If a slide overruns its travel, two of these at each end of the carriage take the 341 N of thrust, and up to 1,357 N if the motor stalls at full torque. Each sits on a flat cap face, under a 0.5 mm steel plate that stands 1 mm off that face and has a 6.2 mm hole; screw heads beside it rise 1.65 mm above the plate and must not strike first. At one end of the travel it meets a flat aluminium face, at the other a 5.5 mm socket screw head about 1.5 mm off its centre, and with four per slide 4,000 are needed a year, in grease and dust.

A small elastic stud needed by the thousand is moulded, here in TPU, which is tough and stands grease.

A flange 8 mm wide and 1 mm thick fills the gap under the plate and can't pull through the 6.2 mm hole, so no glue or screw is needed. The body is 6 mm wide and stands 5.5 mm above the plate. It can shorten by 3.85 mm before the neighbouring screw heads touch.

With 0.5 degrees of draft and an edge rounded by 0.5 mm, the flat tip is about 4.9 mm wide, or 18.8 mm². Two buffers then carry 341/37.6 = 9 MPa, and about 36 MPa with a stalled motor. On the socket head only part of the tip bears, so the pressure is higher there; that end has to be tested first.

The part in CadQuery (millimetres):

```python
"""Buffer. Its flange is held between the cap and the wiper plate."""

import cadquery as cq

EDGE = 0.5
DRAFT = 0.5  # on mouldings
WIPER_T = 1
PLATE_T = 0.5
BUFFER_D = 6
BUFFER_OUT = 5.5
BUFFER_FLANGE = 8

buffer = (
    cq.Workplane("XY")
    .circle(BUFFER_FLANGE / 2)
    .extrude(WIPER_T)
    .faces(">Z")
    .workplane()
    .circle(BUFFER_D / 2)
    .extrude(PLATE_T + BUFFER_OUT, taper=DRAFT)
    .faces(">Z")
    .edges()
    .fillet(EDGE)
)

result = buffer
```
